A motor inside a hollow beam pokes out at the back through a service opening. Cover it.

- Opening in the flat rear face: 104 mm long, 60 mm high. Datum: its centre, on the beam's mid-line.
- Motor: 56.4 mm square, centred 22 mm to one side along the beam, 8 mm proud of the face. It runs hot and needs air.
- M3 threads in the face at 44 mm on the far side of the datum and 41 mm on the motor's side, 42.5 mm above and below the mid-line.
- A post stands 56 mm from the datum, on the motor's side. Its back is flush with the face.
- A cable shelf starts 6 mm behind the face, 48 mm above the mid-line. The beam is 100 mm high.
- It comes off with a hand tool to reach the motor.
- Load: knocks from hands. 300 a year.

The motor stands 8 mm proud, so the sheet has to bulge over it and lie flat at the screws. A hat section does that with four bends in 1.5 mm steel. Inside it is 11.25 mm deep, which leaves 3.25 mm behind the motor, and 64.5 mm high, about 4 mm clear above and below.

I leave both ends open, so air can pass along the motor's tail. The folds stiffen the sheet against knocks without end walls or welds.

It is 108 mm long, 2 mm past the opening at each end, and stops 2 mm short of the post. The flanges run to the beam's edges, and only they pass between beam and cable shelf; the bulge ends lower down. Once unscrewed, the cover drops 3 mm within its clearance and draws out under the shelf. Four 3.4 mm holes take M3 screws.

Laser and press brake need no tool of their own at 300 a year. The folded cover is tumbled and powder coated to match the beam.

CAD program (CadQuery, mm):

```python
"""Motor cover. Over the X motor's tail and plug, open at its ends for air.

x runs from the beam's middle toward the post, with the opening's centre at x = 284; y runs back from the beam's rear face, and z up from the mid-line.
"""

import cadquery as cq


def both(size, about=0):
    return (about - size, about + size)


CLEAR = {3: 3.4, 4: 4.5, 5: 5.5, 6: 6.6, 8: 9, 10: 11}
THIN = 1.5
BEAM_HALF = 50
X_HOOD_SCREWS, X_HATCH = [(x, z) for x in (240, 325) for z in both(42.5)], (232, 336)

# The folded sheet's outer and inner faces, as (y, z)
outer_y, outer_z = 12 + THIN / 2, 33 + THIN / 2
inner_y, inner_z = 12 - THIN / 2, 33 - THIN / 2
outline = [
    (THIN, -BEAM_HALF),
    (THIN, -outer_z),
    (outer_y, -outer_z),
    (outer_y, outer_z),
    (THIN, outer_z),
    (THIN, BEAM_HALF),
    (0, BEAM_HALF),
    (0, inner_z),
    (inner_y, inner_z),
    (inner_y, -inner_z),
    (0, -inner_z),
    (0, -BEAM_HALF),
]

cover = (
    cq.Workplane("YZ", origin=(X_HATCH[0] - 2, 0, 0))
    .polyline(outline)
    .close()
    .extrude(X_HATCH[1] - X_HATCH[0] + 4)
)

# Inside of the bends, then outside
cover = (
    cover.edges("|X")
    .filter(lambda e: abs(e.Center().z) < 40 and 1 < e.Center().y < 12)
    .fillet(THIN)
)
cover = (
    cover.edges("|X")
    .filter(lambda e: abs(e.Center().z) < 40 and not 1 < e.Center().y < 12)
    .fillet(2 * THIN)
)

# Screw holes through the flanges
cover = (
    cover.copyWorkplane(cq.Workplane("XZ"))
    .pushPoints(X_HOOD_SCREWS)
    .hole(CLEAR[3], THIN)
)

result = cover
```
